Each wheel housing of our rail machine needs a plate at both ends, to close it and to carry what bolts on there: a sprung guide at one end, a rail clamp at the other.

Taken from the rail top and the rail's middle, both units use four M16 screws, 28 mm to each side, at heights of 46 and 185 mm. The screws come from outside and reach 20 mm into the housing; there is no access behind for a nut. The guide pulls the housing down with 25.6 kN, on a line 70 mm outside the plate's outer face.

The housing's side plates are 150 mm apart over their outer faces, and its top plate's underside is 210 mm up. Keep 8 mm clear of the rail. The joint to the housing is permanent. 48 pieces a year, used outdoors.

With no room for nuts, the plate itself must hold the threads. I make it 20 mm thick, which uses all of the screws' reach and gives an M16 thread 1.25 diameters.

The guide's pull turns about the plate with 25.6 × 0.07 = 1.8 kN m. The screw rows are 139 mm apart, so a row takes 13 kN and a screw about 6.5, which is light for M16.

S355 plate is laser-cut with its four holes, tapped, and welded to the sides and top. It is 150 mm wide, flush with the side plates, and 200 mm high, from the top plate down to 10 mm above the rail. The hole pattern is the same for guide and clamp, so one piece serves both ends. The lower holes' centres lie 36 mm above the edge.

The model, in CadQuery:

```python
"""Housing end.

The heights below count from 300 mm under the rail top. The plate is drawn lying down, with y up:
its inner face is on z = 0, and the origin is its middle, 110 mm above the rail top.
"""

import cadquery as cq

GAUGE = 3000
HALF = 1575
LEG_FOOT = 530
LEG_OUT = HALF - GAUGE / 2  # from the rail's middle to the housing's outer face
HOUSING_LOW = 310
HOUSING_TOP = 20
HOUSING_END = 20
HOUSING_H = LEG_FOOT - HOUSING_TOP - HOUSING_LOW
END_BOLTS = [(x, z) for x in (-28, 28) for z in (346, 485)]


def plate(long, wide, t, *holes):
    """A rectangular plate on z = 0, with round holes."""
    piece = cq.Workplane("XY").rect(long, wide).extrude(t)
    for d, places in holes:
        piece = piece.faces(">Z").workplane(origin=(0, 0, t)).pushPoints(places).hole(d)
    return piece


result = plate(2 * LEG_OUT, HOUSING_H, HOUSING_END, (16, [(x, z - HOUSING_LOW - HOUSING_H / 2) for x, z in END_BOLTS]))
```
